- Hangs one end of the wire bail that tows a dust mop behind a floor robot. The bail must pivot freely as the mop follows the floor.
- The bail is 10 mm rod. Its end points straight outboard, and the last 26 mm are straight. The tip of that end, on its axis, is the datum.
- Above is the chassis's base plate, with its underside 25 mm over the axis. It has two M5 threads, 10 mm fore and aft of the axis and 4 mm outboard of the tip.
- Should the mop catch, the drive can pull rearward with about 570 N on each end.
- Fitters push the part onto the rod from outside, then drive the screws from below.
- Damp and dusty; 600 a year, for both sides.

One bend joins a foot under the base plate to a leg around the rod. Laser-cut 3 mm S235, zinc-plated, is enough.

The leg stands fore and aft, so a caught mop loads it edgeways. With 570 N acting about 22 mm under the foot, the 38 mm wide leg sees 12.5 N m, or about 17 MPa. Turned across the pull, the same strip would be far weaker.

The foot is the weakest place. The pull acts 23.5 mm under its mid-plane and inboard of the screws, so it twists the 38 x 3 mm strip between leg and screws with 13.4 N m. That is about 124 MPa in shear, where S235 yields at some 136 MPa: it holds, with little to spare.

The eye is 10.5 mm, which gives the rod 0.5 mm of play to pivot. The leg's inner face is 20 mm from the rod's tip, on the straight part and clear of the bend.

The foot runs outboard, past the tip. Its two 5.5 mm holes are beside and beyond the rod, so a driver reaches both screws with the bail in place. The part is symmetrical fore and aft and fits either side.

The part in FreeCAD (millimetres):

```python
"""Mop lug. The tip of the bail's rod, on its axis, is at (0, 202, 180); +y is outboard and +z is up."""

import math

import FreeCAD as App
import Part
from FreeCAD import Vector

CLEAR = {3: 3.4, 4: 4.5, 5: 5.5, 6: 6.6, 8: 9}  # clearance holes, ISO 273
BASE_Z = 205
SHEET_T = 3
BAIL_D = 10
BAIL_Y = 160
BAIL_Z = 180


def bore(shape, points, normal, d, depth=40):
    """Holes square to the plane, reaching so far to each side of it."""
    for p in points:
        shape = shape.cut(Part.makeCylinder(d / 2, 2 * depth, p - normal * depth, normal))
    return shape


y = BAIL_Y + 22

# x runs fore and aft from the rod's axis
x = -19
r_in = SHEET_T
r_out = r_in + SHEET_T
bend_y = y + r_out
bend_z = BASE_Z - r_out
c = math.sqrt(0.5)

p1 = Vector(x, y + 34, BASE_Z)
p2 = Vector(x, bend_y, BASE_Z)
p3 = Vector(x, y, bend_z)
p4 = Vector(x, y, BAIL_Z - 13)
p5 = Vector(x, y + SHEET_T, BAIL_Z - 13)
p6 = Vector(x, y + SHEET_T, bend_z)
p7 = Vector(x, bend_y, BASE_Z - SHEET_T)
p8 = Vector(x, y + 34, BASE_Z - SHEET_T)
mid_out = Vector(x, bend_y - r_out * c, bend_z + r_out * c)
mid_in = Vector(x, bend_y - r_in * c, bend_z + r_in * c)

section = Part.Wire([
    Part.LineSegment(p1, p2).toShape(),
    Part.Arc(p2, mid_out, p3).toShape(),
    Part.LineSegment(p3, p4).toShape(),
    Part.LineSegment(p4, p5).toShape(),
    Part.LineSegment(p5, p6).toShape(),
    Part.Arc(p6, mid_in, p7).toShape(),
    Part.LineSegment(p7, p8).toShape(),
    Part.LineSegment(p8, p1).toShape(),
])
lug = Part.Face(section).extrude(Vector(2 * 19, 0, 0))
lug = bore(lug, [Vector(0, y, BAIL_Z)], Vector(0, 1, 0), BAIL_D + 0.5, 5)
lug = bore(lug, [Vector(hx, BAIL_Y + 46, BASE_Z) for hx in (-10, 10)], Vector(0, 0, 1), CLEAR[5], 5)

result = lug
Part.show(result)
```
